- The dark mouth of a robot's white face, which also holds the microphone.
- Datum: head's centre; x sideways, y to the back, z up.
- Fills a curved slot 7.2 mm wide. Its middle line runs through (x, z) = (0, -80), (±24, -79), (±44, -74) and (±64, -59). It ends square at the last two.
- The face's surface there lies at about y = -99 to -105.
- Microphone: a capsule 9.7 mm across and 5 thick, fitted from behind. It must hear a visitor in front.
- The moving neck passes close behind the middle of the mouth.
- No load but a child's finger. 10 a year.

The mouth needs a crisp edge and an even black without paint, so it is printed in black resin. At 7.0 mm it leaves 0.1 mm a side in the slot for adhesive. Its two ends need more: two prints some 130 mm across can differ by half a millimetre, a quarter at each end, and a piece exactly as long as the slot may not go in. So each end stops 0.3 mm short of the slot's, and adhesive fills that gap too. Its front follows the face's curve but lies 0.6 mm below it, so the edge of the painted face stays proud and nothing invites picking.

The piece runs back to y = -86, where the microphone's socket joins it. The neck rules out the middle for the microphone, so I place it 44 mm to one side. A 13 mm round socket there opens to the back, 9.9 mm wide and 5 deep, and takes the whole capsule. A 2 mm hole, about 16 mm long, leads from it to the front and hardly shows in the black.

The part in CadQuery (millimetres):

```python
"""Smile. Fills the mouth's slot, and holds the microphone."""

import math
import cadquery as cq

FACE = (137, 113, 92, 108, 2.7, 3.4)
SMILE, SMILE_W, SMILE_BACK_Y = [(0, -80), (24, -79), (44, -74), (64, -59)], 7, -86
SMILE_END_GAP = 0.3  # two prints of this length can differ by 0.25 at each end
MICROPHONE_D, MICROPHONE_T = 9.7, 5
Z = cq.Vector(0, 0, 1)
SIGNS = (1, -1)


def full_round(turn, power):
    """A point of the unit superellipse."""
    c, s = math.cos(turn), math.sin(turn)
    r = (abs(c) ** power + abs(s) ** power) ** (-1 / power)
    return r * c, r * s


def ovoid_row(shape, x, less):
    """Half depth, rise and drop of an ovoid at x."""
    wide, deep, rise, drop, above, below = shape
    left = lambda power: (1 - (abs(x) / (wide - less)) ** power) ** (1 / power)
    return (deep - less) * left((above + below) / 2), (rise - less) * left(above), (drop - less) * left(below)


def ovoid(shape, less=0.0):
    """Lofted from ear to ear, and smaller all round by less."""
    sections = []
    for k in range(-10, 11):
        x = (shape[0] - less) * full_round(math.radians(90 - 7.6 * k), 2.7)[0]
        deep, rise, drop = ovoid_row(shape, x, less)
        points = []
        for step in range(24):
            across, up = full_round(math.pi * step / 12, shape[4] if step < 12 else shape[5])
            points.append(cq.Vector(x, deep * across, up * (rise if step < 12 else drop)))
        edge = cq.Edge.makeSpline(points, periodic=True, parameters=list(range(25)))
        sections.append(cq.Wire.assembleEdges([edge]))
    return cq.Workplane(obj=cq.Solid.makeLoft(sections))


def smile_outline(width, y, less=0.0):
    """Shorter at each end by less."""
    middle = cq.Edge.makeSpline([cq.Vector(x, z) for x, z in [*[(-x, z) for x, z in SMILE[:0:-1]], *SMILE]])
    inward = {0: middle.tangentAt(0) * less, 10: middle.tangentAt(1) * -less}
    upper, lower = (
        [
            (
                middle.positionAt(k / 10)
                + inward.get(k, cq.Vector(0, 0, 0))
                + Z.cross(middle.tangentAt(k / 10)) * (s * width / 2)
            ).toTuple()[:2]
            for k in range(11)
        ]
        for s in SIGNS
    )
    return (
        cq.Workplane("XZ", origin=(0, y, 0))
        .spline(upper)
        .lineTo(*lower[-1])
        .spline(lower[::-1])
        .close()
    )


MICROPHONE_SEAT = (SMILE[2][0], SMILE_BACK_Y + 1, SMILE[2][1])  # to one side, clear of the neck

seat = cq.Workplane("XZ", origin=MICROPHONE_SEAT)
rim = seat.workplane(offset=-MICROPHONE_T)

result = (
    smile_outline(SMILE_W, SMILE_BACK_Y, SMILE_END_GAP)
    .extrude(30)
    .intersect(ovoid(FACE, 0.6))
    .union(rim.circle((MICROPHONE_D + 3.3) / 2).extrude(MICROPHONE_T + 2))
    .cut(rim.circle((MICROPHONE_D + 0.2) / 2).extrude(MICROPHONE_T))
    .cut(seat.circle(2 / 2).extrude(20))
)
```
